The drive at the back of our display robot needs an enclosure for its top and both sides. Staff must be able to lift it straight up with the turning head still in place.

Datum: spin axis, at the body's front face; distances run rearward.
- Floor plate: 84 mm wide, underside 43 mm below the axis.
- The front wall is a separate piece that fits inside: 84.4 mm wide and 39.2 high above the axis, its upper corners chamfered 4.3, with feet 85 across. Side screws, 2.9 mm, enter its feet 8 mm back, 35.5 below the axis.
- The back panel's inner face is 161 mm back; 2.9 mm screws come through it at 36 mm each side, 34 above the axis.
- Tallest item behind the front wall: a bearing plate, 39 mm above the axis, out to 25 mm on the right. Lower down the plate reaches 42 mm out, and the motor 40.7.
- A fairing is glued to each side.

No load beyond handling. One a year.

To lift off over a spindle it must be open below and at both ends: a channel, 90 mm wide and 161 long.

I print it in PETG, standing on its rear edge on a brim. All walls then rise straight up and the roof isn't a bridge. The two screw blocks at the rear start on the bed, so they need no support either.

- Walls are 2.5 mm. Inside it is 85 mm wide, 0.5 clear of the floor plate on each side, and 39.5 high above the axis, 0.5 over the bearing plate and 0.3 over the front wall. The front wall's feet just touch the sides, which are free below and spring enough to pass them.
- The upper corners have 6 mm chamfers outside and 4.5 inside, which keeps the wall even.
- The blocks take the back panel's screws in 2.3 mm pilots, 9 mm deep.
- Plain 3.2 mm holes in the sides pass the screws into the front wall's feet.
- The front top edge has a 1.5 mm bevel.

The part in build123d (millimetres):

```python
"""Body cover. An open channel, which lifts off with the head in place.

The spin axis is the y axis, which runs rearward; the body's front face is at y = 140. z is up.
"""

from build123d import *

PILOT = {2.2: 1.7, 2.9: 2.3, 3.5: 2.8}  # for tapping screws in plastic
CLEAR = {2: 2.4, 2.2: 2.5, 2.9: 3.2, 3: 3.4, 3.5: 3.9, 4: 4.5, 5: 5.5}
BODY_HALF, BODY_TOP, BODY_Y, BODY_WALL, BODY_CHAMFER = 45, 42, (140, 301), 2.5, 6
FLOOR_Z = (-43, -39)
BODY_BEVEL = 1.5
END_FEET = (27, 148)
SIDE_SCREW_Z, BACK_SCREWS = -35.5, (36, 34)  # the cover's screws
CUT = Mode.SUBTRACT


def plane(axis, level):
    """A sketch plane across an axis. Its coordinates are (y, z) for X, (x, z) for Y and (x, y) for Z."""
    return {"X": Plane.YZ.offset(level), "Y": Plane.XZ.offset(-level), "Z": Plane.XY.offset(level)}[axis]


def push(axis, sketch, span, mode=Mode.ADD):
    """Extrudes a flat sketch along an axis, from one level to another."""
    way = {"X": (1, 0, 0), "Y": (0, 1, 0), "Z": (0, 0, 1)}[axis]
    extrude(plane(axis, min(span)) * sketch, amount=max(span) - min(span), dir=way, mode=mode)


def outline(points, radius=0):
    with BuildSketch(mode=Mode.PRIVATE) as flat:
        with BuildLine():
            Polyline(*points, close=True)
        make_face()
        if radius:
            fillet(flat.vertices(), radius)
    return flat.sketch


def discs(centres, d):
    with BuildSketch(mode=Mode.PRIVATE) as flat:
        with Locations(*centres):
            Circle(d / 2)
    return flat.sketch


def prism(axis, points, span, mode=Mode.ADD):
    push(axis, outline(points), span, mode)


def rods(axis, centres, d, span, mode=Mode.ADD):
    push(axis, discs(centres, d), span, mode)


def holes(axis, centres, d, span):
    rods(axis, centres, d, span, CUT)


def block(x, y, z, mode=Mode.ADD):
    with Locations((min(x), min(y), min(z))):
        Box(abs(x[1] - x[0]), abs(y[1] - y[0]), abs(z[1] - z[0]), align=(Align.MIN,) * 3, mode=mode)


def both(half):
    return -half, half


def pair(x, other):
    return [(-x, other), (x, other)]


def symmetric(half):
    """An outline from its +x half."""
    return half + [(-x, v) for x, v in reversed(half) if x]


def body_section(inset):
    x, top, c = BODY_HALF - inset, BODY_TOP - inset, BODY_CHAMFER - 0.6 * inset
    return symmetric([(x, FLOOR_Z[0]), (x, top - c), (x - c, top)])


inside = BODY_HALF - BODY_WALL
with BuildPart() as cover:
    prism("Y", body_section(0), BODY_Y)
    prism("Y", body_section(BODY_WALL), BODY_Y, CUT)
    prism("X", [(BODY_Y[0], BODY_TOP - BODY_BEVEL), (BODY_Y[0] + BODY_BEVEL, BODY_TOP), (BODY_Y[0], BODY_TOP)], both(BODY_HALF), CUT)  # bevelled brow
    for side in (-1, 1):
        block((side * (BACK_SCREWS[0] - 3.5), side * (BODY_HALF - 4)), (BODY_Y[1] - 12, BODY_Y[1]), (BACK_SCREWS[1] - 3.5, BODY_TOP - 2.2))
        holes("X", [(END_FEET[1], SIDE_SCREW_Z)], CLEAR[2.9], (side * inside, side * BODY_HALF))
    holes("Y", pair(*BACK_SCREWS), PILOT[2.9], (BODY_Y[1] - 9, BODY_Y[1]))

result = cover.part
```
